At the tip of a robot's arm, one piece must join a ball castor below, a sweeping wheel above and the arm beside it. Datum: wheel axis x 0, floor z 0, the arm toward minus x, in mm.

- Axle: 15 across, its foot at z 38.5, held by an M4 screw from above.
- Wheel's lower bearing: underside at z 49.5, inner ring 15 to 17.9. A rubber ring with a 20 bore turns round it, down to z 47.5.
- Ball castor: 32 across, top at z 30, centre at x 14, two M3 threads at y ±10.
- Arm: flat seat at z 46.5 from x -79 to -48, in a slot 20.6 wide; M3 threads at x -67.5 and -59.5, 4 mm dowels at -74.5 and -52.5.

Knocks put 160 N sideways on the wheel at z 65; the castor carries up to 30 N. Except toward the arm, stay inside the wheel's 92 diameter, so that balls touch the wheel first. 200 a year.

The wheel's knocks all pass through the link to the arm, so I start there. The tongue is 20 mm wide and 12.5 mm thick. At the outer dowel, 160 N × 52.5 mm = 8.4 N m gives about 10 MPa, plus 4 N m of twist. Printed upright in PETG, its layers run along the tongue, so this stress doesn't pull them apart.

The body is 67 mm across, well inside the wheel, and leaves 3.3 mm of wall round the castor's pocket.

On top, a socket 10.7 mm deep holds the axle, with an M4 insert in its floor. The socket's nose narrows to 17.4 mm, so it can touch only the bearing's inner ring and stays clear of the rubber ring. It ends 0.3 mm below the bearing.

A printed hole isn't true enough to set the wheel upright. The socket and the dowel holes are therefore cut after printing, in one set-up. Screw heads are sunk, with 5 mm of tongue under them.

The model, in FreeCAD:

```python
"""Castor housing."""

import math
import FreeCAD as App
import Part
from FreeCAD import Vector

DOWN = Vector(0, 0, -1)


def ring_of(d, angles):
    return [(d / 2 * math.cos(math.radians(a)), d / 2 * math.sin(math.radians(a))) for a in angles]


WALL = 3
PLAY = 0.3
DOWEL_HOLE = 4.1
LEAD_IN = 0.6
M3_CLEAR = 3.4
M3_HEAD = 6.4
M4_INSERT = (5.6, 8.1)  # hole and length of an M4 heat-set insert that is 6.3 over its knurl
TIP = 114
TONGUE_X, TONGUE_HALF, TONGUE_Z, TONGUE_SCREWS = 35, 10, (34, 46.5), (46.5, 54.5)
TONGUE_DOWELS = (39.5, 61.5)
TIP_WHEEL_Z = (49.5, 81)
HOUSING_D, HOUSING_Z, NECK_D = 67, (12, 38), 62
BEARING = (15, 24, 5)
BEARING_Z = (TIP_WHEEL_Z[0], 65.5)
END_PLAY = 0.3
NOSE_TOP = BEARING_Z[0] - END_PLAY
TIP_AXLE_Z = 38.5
COLLAR_D = 17.4
BALL_OFFSET = 14
CAGE_D = 32
CAGE_TOP = 30
CAGE_HOLES = ring_of(20, (90, 270))


def block(x0, x1, y0, y1, z0, z1):
    return Part.makeBox(x1 - x0, y1 - y0, z1 - z0, Vector(x0, y0, z0))


def disc(d, z0, z1, at=(0, 0)):
    return Part.makeCylinder(d / 2, z1 - z0, Vector(at[0], at[1], z0))


def cone(d0, d1, z0, z1):
    return Part.makeCone(d0 / 2, d1 / 2, z1 - z0, Vector(0, 0, z0))


low, high = TONGUE_Z
nose = cone(COLLAR_D + 2 * LEAD_IN, COLLAR_D, high, NOSE_TOP)  # under the lower bearing's inner ring
cage = [(BALL_OFFSET + x, y) for x, y in CAGE_HOLES]
tongue = [(x - TIP, 0) for x in TONGUE_SCREWS]

part = disc(HOUSING_D, *HOUSING_Z).multiFuse([
    cone(HOUSING_D, NECK_D, HOUSING_Z[1], HOUSING_Z[1] + 1),
    disc(NECK_D, HOUSING_Z[1] + 1, high),
    nose,
    block(TONGUE_X - TIP, 0, -TONGUE_HALF, TONGUE_HALF, low, high),
]).removeSplitter()

part = part.cut(disc(BEARING[0], TIP_AXLE_Z, NOSE_TOP))  # the axle's socket
lead_in_d = BEARING[0] - LEAD_IN
part = part.cut(Part.makeCone(lead_in_d / 2 + LEAD_IN, lead_in_d / 2 - LEAD_IN, 2 * LEAD_IN,
                              Vector(0, 0, NOSE_TOP), DOWN))
part = part.cut(Part.makeCylinder(M4_INSERT[0] / 2, M4_INSERT[1] + 1, Vector(0, 0, TIP_AXLE_Z), DOWN))
part = part.cut(disc(CAGE_D + 0.4, HOUSING_Z[0], CAGE_TOP, (BALL_OFFSET, 0)))
for at in cage:
    part = part.cut(disc(M3_CLEAR, CAGE_TOP, high, at))
    part = part.cut(disc(M3_HEAD, CAGE_TOP + WALL, high, at))
for at in tongue:
    part = part.cut(disc(M3_CLEAR + PLAY, low, high, at))
    part = part.cut(disc(M3_HEAD, low, high - 5, at))
for x in TONGUE_DOWELS:
    part = part.cut(disc(DOWEL_HOLE, low, high, (x - TIP, 0)))

result = part.removeSplitter()
Part.show(result)
```
